At each end of a scouting robot's 13 kg battery, a cross-piece ties the body's side walls together and keeps the pack from jumping; 100 are needed a year, for damp air. From the middle of the body's underside, the walls' inner faces lie 121 mm to each side, the floor starts 148 mm along with its top at 2 mm, the battery ends at 146 mm and is 174 mm high, a drive unit starts at 165 mm, and electronics hang down to 204 mm. A 12 mm foam pad, centred 129 mm along, must be squeezed to 8 mm on the battery; one of the two pieces also holds the battery's plug, whose ear bears between 148 and 168 mm high on two M4 points 64 mm apart at 158 mm, with leads leaving at 120 mm, and a wheel can tilt its wall with 140 N m.

The piece has to be a tie and a hold-down at once, so one bend in 3 mm S235 does both: an upright web and a flange over the battery. It is laser-cut, bent and welded in, then painted with the body, since bare S235 would rust in damp air.

The web is 242 mm wide, to meet both walls, and stands on the floor's edge. The flange's underside is at 182 mm, which leaves the foam its 8 mm, and it reaches 28 mm over the pack.

The web carries the 140 N m across to the other wall, 242 mm away, which takes a shear of about 580 N. The strips above and below the window share it and bend: 290 N at half the window's 170 mm, on a strip 3 mm thick and 40.5 mm high, gives about 30 MPa. One strip also pulls while the other pushes, with about 990 N at 141 mm between their middles; even above the window, less a screw hole, that is under 10 MPa. Together that is at most about 40 MPa, against the 235 MPa at which S235 yields, so the web can be opened. The 170 × 100 mm window lets the plug's leads through at 120 mm. It stops at 142.5 mm, so that the plug's ear bears on whole metal.

Both pieces get the plug's two holes, which makes them one part.

The part in FreeCAD (millimetres):

```python
"""Rib. Ties the side plates together, and reaches over the battery's end to hold it down. The rear one carries the battery's plug."""

import FreeCAD as App
import Part
from FreeCAD import Vector
import math

UP = Vector(0, 0, 1)
RIGHT = Vector(1, 0, 0)
FRONT = Vector(0, -1, 0)
SIDES = (-1, 1)
CLINCH = {3: (4.2, 6.3, 1.5), 4: (5.4, 7.9, 2), 5: (6.4, 8.7, 2), 6: (8.7, 11, 4)}  # hole, body, height

FRAME_T, PANEL_T = 3, 2
TUB_X = 124
TUB_IN = TUB_X - FRAME_T
RIB_Y, RIB_W, RIB_H, RIB_FLANGE, RIB_WINDOW = 148, 230, 185, 30, (170, 100)
BATTERY = (236, 292, 174)
BATTERY_NOTCH = (84, 28, 70)
BATTERY_PLUG = (50, 26, 63)
BATTERY_PLUG_AT = Vector(0, RIB_Y - BATTERY_PLUG[1] / 2, BATTERY[2] - BATTERY_NOTCH[2] + 1)
PLUG_EAR_SCREWS = [Vector(s * 32, BATTERY_PLUG[1] / 2 - 3, 53) for s in SIDES]
BATTERY_PLUG_SCREWS = [BATTERY_PLUG_AT + s for s in PLUG_EAR_SCREWS]
HALF_TURN = App.Rotation(UP, 180)


def bent_section(x, back, front, top, bottom, t):
    """The section of bent sheet at x: a flange along the top and a web down the front, inside radius t."""
    cy, cz = front + 2 * t, top - 2 * t  # the middle of the bend

    def at(y, z):
        return Vector(x, y, z)

    def bend(r):
        d = r * math.sqrt(0.5)
        return Part.Arc(at(cy, cz + r), at(cy - d, cz + d), at(cy - r, cz)).toShape()

    return Part.Face(Part.Wire([
        Part.makeLine(at(back, top), at(cy, top)),
        bend(2 * t),
        Part.makeLine(at(front, cz), at(front, bottom)),
        Part.makeLine(at(front, bottom), at(front + t, bottom)),
        Part.makeLine(at(front + t, bottom), at(front + t, cz)),
        bend(t),
        Part.makeLine(at(cy, top - t), at(back, top - t)),
        Part.makeLine(at(back, top - t), at(back, top)),
    ]))


shoulder = RIB_H - 12
front = -RIB_Y - FRAME_T

section = bent_section(-RIB_W / 2, RIB_FLANGE - RIB_Y, front, RIB_H, PANEL_T, FRAME_T)
sheet = section.extrude(RIGHT * RIB_W)
plate = Part.makeBox(2 * TUB_IN, FRAME_T, shoulder - PANEL_T, Vector(-TUB_IN, front, PANEL_T))
rib = sheet.fuse(plate).removeSplitter()

window = Part.makeBox(RIB_WINDOW[0], FRAME_T, RIB_WINDOW[1],
                      Vector(-RIB_WINDOW[0] / 2, front, (RIB_H - RIB_WINDOW[1]) / 2))
window = window.makeFillet(15, [e for e in window.Edges if e.BoundBox.YLength > FRAME_T / 2])
holes = [Part.makeCylinder(CLINCH[4][0] / 2, 10, HALF_TURN.multVec(s), FRONT) for s in BATTERY_PLUG_SCREWS]

result = rib.cut([window] + holes)
Part.show(result)
```
